- Rearmost gear in a robot's elbow: it turns the innermost hollow shaft, and cables enter through its middle.
- All places are measured from the shaft's rear end face.
- Shaft end: 90 mm outside, 66 mm bore, eight M6 threads and four 6 mm dowel holes on a 78 mm circle.
- A bearing of 130 mm bore, 18 wide, lies from 16.5 mm ahead to 1.5 mm behind, with a 2 mm shim behind it. This wheel carries its inner ring.
- Pinion: 30 teeth, module 4, 160 mm from the axis, 3 to 35 mm behind; ratio 5 to 3.
- The case's cover begins 34 mm behind with a 106 mm bore. Its lip seal runs on 100 mm, 45 to 57 mm behind.
- Another pinion is drawn past, 106 mm from the axis.
- 720 N m, peak 1,500; greased; no tooth grinding; 400 a year.

Four jobs meet on one axis here: gear, bearing journal, seal track and cable entry. Turning them in one blank of 16MnCr5 keeps them true to each other. It is then drilled, hobbed and case hardened, and the journal, seal track, pilot and dowel holes are ground.

The ratio gives 50 teeth, with tips at 104 mm, so the other pinion passes by 2 mm. The peak puts 1,500 / 0.1 = 15 kN on a 27 mm face, or 139 MPa before the tooth-form factor. The flanks run as hardened.

In front, a 130 mm journal holds the bearing against the shim, and its bore centres on the shaft. A 16 mm web takes screws and dowels. If the four dowels carried the peak alone, each would see 9.6 kN, or 340 MPa of shear, which hardened pins stand.

Behind the teeth a sleeve of 100 mm runs back into the cover as the seal's track. Its 91 mm bore lets the screws in, and the cables after them.

The model, in CadQuery:

```python
"""Inner wheel. z runs forward along its axis; the shaft's rear end face lies at z = -166.5."""

import math
import cadquery as cq


def sin(degrees):
    return math.sin(math.radians(degrees))


def cos(degrees):
    return math.cos(math.radians(degrees))


def polar(radius, degrees):
    return radius * cos(degrees), radius * sin(degrees)


CLEARANCE = {6: 6.6}
FIT = 0.02
PRESS = 0.01  # radial interference of a bearing ring in its seat
SHIM = 2  # shims are ground to suit when they are fitted

# bores are radii
MIDDLE_BEARING_BORE, MIDDLE_BEARING_WIDTH = 65, 18  # 61826-2RS; their seals keep the gear case's grease out of the tubes
INNER_BEARING_BORE = 45  # sits elsewhere on the shaft; its bore is also the outside of the shaft's end
SLEEVE_SEAL_BORE = 50
BACKLASH = 0.1  # off each gear's teeth


def tip(module, teeth):
    return module * (teeth + 2) / 2


CASE_BACK = -200
COVER_THICK = 25
COVER_GASKET = 0.5
COVER_BACK = CASE_BACK - COVER_GASKET - COVER_THICK
WHEEL_MODULE = 4
INNER_REAR = -166.5
HOLLOW = 33  # radius of the way for the tool lines
WHEEL_BEARING_AT = -168
WHEEL_6_TEETH = 50
WHEEL_6_START, WHEEL_6_END = -198, -171
WHEEL_6_TIP = tip(WHEEL_MODULE, WHEEL_6_TEETH)
WHEEL_FLOOR = WHEEL_BEARING_AT + MIDDLE_BEARING_WIDTH
WHEEL_6_THICK = 16
WHEEL_6_WEB = INNER_REAR - WHEEL_6_THICK
WHEEL_6_BACK = COVER_BACK + 2


def spur_gaps(module, teeth, start, end):
    """The gaps between 20 degree involute teeth; a tooth lies on +x."""
    pitch = module * teeth / 2
    base, top = pitch * cos(20), tip(module, teeth) + 0.5

    def flank(radius, side):
        roll = math.acos(min(1, base / radius))
        half = (math.pi * module / 2 + BACKLASH) / (2 * pitch) + math.tan(roll) - roll - math.tan(math.radians(20)) + math.radians(20)
        return polar(radius, side * math.degrees(half))

    def foot(share, side):
        """The curve that the corner of the hob leaves below the involute."""
        centre = cq.Vector(-1, share * cos(20) / sin(20)) * (1.05 * module)
        cut = cq.Vector(pitch, 0) + centre + centre.normalized() * (0.2 * module)
        return polar(cut.Length, side * math.degrees(math.atan(cut.y / cut.x) - (centre.y - 0.19 * module - BACKLASH / 2) / pitch))

    def outline(side):
        """Ends and middles of the arcs along one side of a gap, from its floor outwards."""
        return [
            *[foot(share, side) for share in (0, 0.17, 0.45, 0.7, 1)],
            flank((2 * math.hypot(*foot(1, side)) + pitch) / 3, side),
            flank(pitch, side),
            flank((pitch + top) / 2, side),
            flank(top, side),
        ]

    right, left = outline(-1), outline(1)[::-1]
    gap = cq.Workplane("XY", origin=(0, 0, start)).moveTo(*right[0])
    for i in (1, 3, 5, 7):
        gap = gap.threePointArc(right[i], right[i + 1])
    gap = gap.lineTo(*left[0])
    for i in (1, 3, 5, 7):
        gap = gap.threePointArc(left[i], left[i + 1])
    gap = gap.close().extrude(end - start)
    return cq.Workplane("XY").polarArray(0, 180 / teeth, 360, teeth).eachpoint(gap.val())


seat = MIDDLE_BEARING_BORE + PRESS
bore = INNER_BEARING_BORE + FIT

blank = (
    cq.Workplane("XZ")
    .moveTo(45.5, WHEEL_6_WEB)
    .lineTo(45.5, WHEEL_6_BACK + 1.5)
    .tangentArcPoint((1.5, -1.5))
    .lineTo(SLEEVE_SEAL_BORE - 1.5, WHEEL_6_BACK)
    .lineTo(SLEEVE_SEAL_BORE, WHEEL_6_BACK + 1.5)
    .lineTo(SLEEVE_SEAL_BORE, WHEEL_6_START - 2)
    .tangentArcPoint((2, 2))
    .lineTo(WHEEL_6_TIP - 1, WHEEL_6_START)
    .lineTo(WHEEL_6_TIP, WHEEL_6_START + 1)
    .lineTo(WHEEL_6_TIP, WHEEL_6_END - 1)
    .lineTo(WHEEL_6_TIP - 1, WHEEL_6_END)
    .lineTo(71, WHEEL_6_END)
    .lineTo(71, WHEEL_BEARING_AT - SHIM)
    .lineTo(seat, WHEEL_BEARING_AT - SHIM)
    .lineTo(seat, WHEEL_FLOOR - 1)
    .lineTo(seat - 1, WHEEL_FLOOR)
    .lineTo(bore + 0.5, WHEEL_FLOOR)
    .lineTo(bore, WHEEL_FLOOR - 0.5)
    .lineTo(bore, INNER_REAR)
    .lineTo(HOLLOW, INNER_REAR)
    .lineTo(HOLLOW, WHEEL_6_WEB + 0.5)
    .lineTo(HOLLOW + 0.5, WHEEL_6_WEB)
    .close()
    .revolve(360, (0, 0), (0, 1))
)

# bolt and dowel holes through the web
result = (
    blank.cut(spur_gaps(WHEEL_MODULE, WHEEL_6_TEETH, WHEEL_6_START, WHEEL_6_END))
    .copyWorkplane(cq.Workplane("XY", origin=(0, 0, INNER_REAR)))
    .polarArray(78 / 2, 0, 360, 8)
    .hole(CLEARANCE[6], WHEEL_6_THICK)
    .polarArray(78 / 2, -22.5, 360, 4)
    .hole(6, WHEEL_6_THICK)
)
```
